The rear axle of a 50 t tunnel machine rocks about one lengthwise pin, so that all wheels stay on rough ground.

- Two frame plates, each 50 mm thick, hold the pin. Their outer faces are 550 mm apart and their bores are 80 mm, reamed in line.
- The axle's hub, bored 80.1 mm and 449 mm long, sits between them.
- One plate has an M10 thread, 57 mm from the bore's centre, on its outer face.
- Movement: ±4°, all day, in greased grit.
- Load: 88 kN at rest, twice that over a bump.
- It must go in from one side and come out again in service.
- 6 a year.

The pin rocks under load in gritty grease, so it needs a hard skin on a tough core. I use 42CrMo4, turned, induction hardened and ground.

The shank is 79.9 mm, a 0.1 mm slip fit in the plates, so it can be drawn out again. It reaches 556 mm below its flange, 6 past the far plate, and the last 4 mm taper to find the second bore.

Spread along the hub, 88 kN bends the pin by about 6.1 kNm. On 50,100 mm³ that is 121 MPa, and 242 over a bump, well within this steel.

A flange of 136 × 12 mm stops it against the plate. One 11 mm hole, 57 mm out, takes the screw that keeps it from turning or creeping out, so the rubbing stays in the greased hub.

CAD program (OpenSCAD, mm):

```openscad
// Axle pin.

$fn = 180;

PIN_PLAY = 0.1;
CLEAR = 11;  // hole for an M10 screw
ROOT_PIN = 80;
PIN_FLANGE = 28;
PIN_FLANGE_T = 12;
PIN_SCREW_OUT = 17;
PIN_TIP = 6;

// diameter, width of the fork
diameter = ROOT_PIN;
fork = 550;

eps = 0.1;

module pin_blank() {
    top = PIN_FLANGE_T;
    shank = (diameter - PIN_PLAY) / 2;
    rim = diameter / 2 + PIN_FLANGE;
    tip = -fork - PIN_TIP;

    rotate_extrude()
        polygon([
            [0, tip], [shank - 2, tip], [shank, tip + 4], [shank, 0],
            [rim, 0], [rim, top - 1], [rim - 1, top], [0, top]
        ]);
}

module flanged_pin() {
    difference() {
        pin_blank();
        translate([diameter / 2 + PIN_SCREW_OUT, 0, -eps])
            cylinder(d = CLEAR, h = PIN_FLANGE_T + 2 * eps);
    }
}

flanged_pin();
```
